A rack rail's bracket enters the post's square holes from behind and must snap fast there by itself. Distances are from the post's rear face and the centre line, heights from the bracket's deck.

- Flange 2 to 2.5 mm. The holes' inner edges are 11.125 mm off centre; the holes span heights -1.5 to 8.0. The bracket may sit 0.225 mm off centre.
- The deck takes two 2.5 mm rivets, 8 mm off centre and 18.4 behind the post.
- A screw tab fills the middle 25 mm just behind the post.
- In each hole a slider's nose blocks the latch from 15.35 mm off centre outward, at heights 0.3 to 3.8. It is drawn back for fitting and removal.
- The slider's return coil, 3.8 mm across on a 2.4 mm rod, lies 4.95 mm below the deck's top. It needs a seat 12.4 behind the post; the deck has a 7.2 mm wide window there. Drawn back 6.8 mm, the slider stops against the same seat. At the front bracket the sliding rail's end cap passes 7.1 mm below the deck's top.
- 200,000 a year.

One U of 0.8 mm steel does both jobs. Its base is riveted to the deck, and two arms run forward, 15.2 mm off centre, outside the screw tab. Each ends in a barb that reaches in to 10.125 mm, so it catches 1.0 mm behind the hole's edge, or 0.78 mm with the bracket off centre. The catching face stands 2.8 mm ahead of the seat, and sloped lead-ins spread the barbs on entry.

Behind the post the arms are only 3.5 mm tall, which keeps the push low. Moving a barb 1.0 mm takes about 18 N: 18 × 16.2 / 0.37 gives some 790 MPa where the radius at the arm's root begins, and about 970 MPa with the bracket off centre. That needs spring temper, but the bends are tight. So I form C45 soft in a progressive die, harden it to about 48 HRC, then nickel plate and bake it. The inner corner where each arm leaves the base's upright has a 1 mm radius. Left sharp, it would carry the full 17.2 mm lever, 840 to 1,030 MPa, right where the stress peaks, and could crack in hardening or in use.

In front the arms are taller and reach down beside the noses, which block them. A fork with a 2.8 mm gap drops through the window; the rod passes and the coil bears on it, as does the slider at the end of its draw. The fork ends 0.4 mm above the end cap.

The model, in OpenSCAD:

```openscad
/*
Latch spring. Two arms whose barbs catch before the post's flange, at the inner edges of the square holes.

y runs back from the post's rear face. The deck's top is at z = 14.3, so heights from the deck are z less 14.3.
*/

$fn = 96;
eps = 0.01;

HOLE = 9.5;
HOLE_PITCH = 31.75;
POST_FLANGE = 2.8; // room for flanges up to 2.5 thick
DECK_TOP = 14.3;
PRONG_TOP = 21.9;
PRONG_L = 9;
PRONG_R = 2.5;
HOOK_T = 0.8;
HOOK_R = 1.2;
HOOK_X = 15.2;
HOOK_Y = 14.4;
HOOK_END = 22.4;
ARM_Z = 18.4;
ARM_R = 1; // in the corner where an arm leaves the upright, as the stress peaks there
BARB_X = (HOLE_PITCH - HOLE) / 2 - 1;
BARB_Z = 15;
BARB_LAND = 0.6;
BARB_ROOT = 12.8;
FORK_W = 6.6;
FORK_GAP = 2.8;
FORK_Z = 7.6;
FORK_Y = HOOK_Y - HOOK_R - HOOK_T;
HOOK_RIVETS = [for (side = [-1, 1]) [side * 8, (HOOK_Y + HOOK_END) / 2]];
RIVET_HOLE = 2.6;
BARB_PLAN = [
    [BARB_ROOT, 0],
    [BARB_ROOT, -POST_FLANGE],
    [BARB_X, -POST_FLANGE],
    [BARB_X, -POST_FLANGE - BARB_LAND],
    [BARB_ROOT, -PRONG_L]
];

// A strip bent once: its outer faces meet at corner, and its legs reach to the two coordinates of end.
module bent(corner, end, width) {
    sx = sign(end[0] - corner[0]);
    sz = sign(end[1] - corner[1]);
    r = HOOK_R + HOOK_T;
    centre = corner + r * [sx, sz];
    step = 360 / $fn;
    linear_extrude(width)
        polygon([
            [end[0], corner[1]],
            for (a = [0 : step : 90]) centre - r * [sx * sin(a), sz * cos(a)],
            [corner[0], end[1]],
            [corner[0] + sx * HOOK_T, end[1]],
            for (a = [0 : step : 90]) centre - HOOK_R * [sx * cos(a), sz * sin(a)],
            [end[0], corner[1] + sz * HOOK_T]
        ]);
}

module hook() {
    translate([0, HOOK_END, 0])
        rotate([90, 0, 0])
            bent([HOOK_X, DECK_TOP], [-eps, ARM_Z + eps], HOOK_END - HOOK_Y);
}

// The upper band of the side, from the barb's tip to the hook's end
module arm() {
    translate([HOOK_X - HOOK_T, 0, 0])
        rotate([90, 0, 90])
            linear_extrude(HOOK_T) {
                intersection() {
                    translate([-PRONG_L, ARM_Z])
                        square([PRONG_L + HOOK_END, PRONG_TOP - ARM_Z]);
                    offset(r = PRONG_R)
                        offset(delta = -PRONG_R)
                            translate([-PRONG_L, DECK_TOP])
                                square([PRONG_L + HOOK_END, PRONG_TOP - DECK_TOP]);
                }
                translate([HOOK_Y - ARM_R, ARM_Z - ARM_R])
                    difference() {
                        square(ARM_R + eps);
                        circle(ARM_R);
                    }
            }
}

module barb() {
    difference() {
        rotate([90, 0, 0])
            bent([HOOK_X, BARB_Z], [BARB_X - eps, ARM_Z + eps], PRONG_L);
        linear_extrude(ARM_Z)
            polygon([
                [0, eps],
                [BARB_ROOT, eps],
                each BARB_PLAN,
                [BARB_ROOT, -PRONG_L - eps],
                [0, -PRONG_L - eps]
            ]);
    }
}

module fork() {
    translate([FORK_GAP / 2, 0, 0])
        rotate([90, 0, 90])
            bent([FORK_Y, DECK_TOP + HOOK_T], [HOOK_END, FORK_Z], (FORK_W - FORK_GAP) / 2);
}

module rivets() {
    for (p = HOOK_RIVETS)
        translate([p[0], p[1], DECK_TOP - eps])
            cylinder(d = RIVET_HOLE, h = HOOK_T + 2 * eps);
}

difference() {
    for (side = [0, 1])
        mirror([side, 0, 0]) {
            hook();
            arm();
            barb();
            fork();
        }
    rivets();
}
```
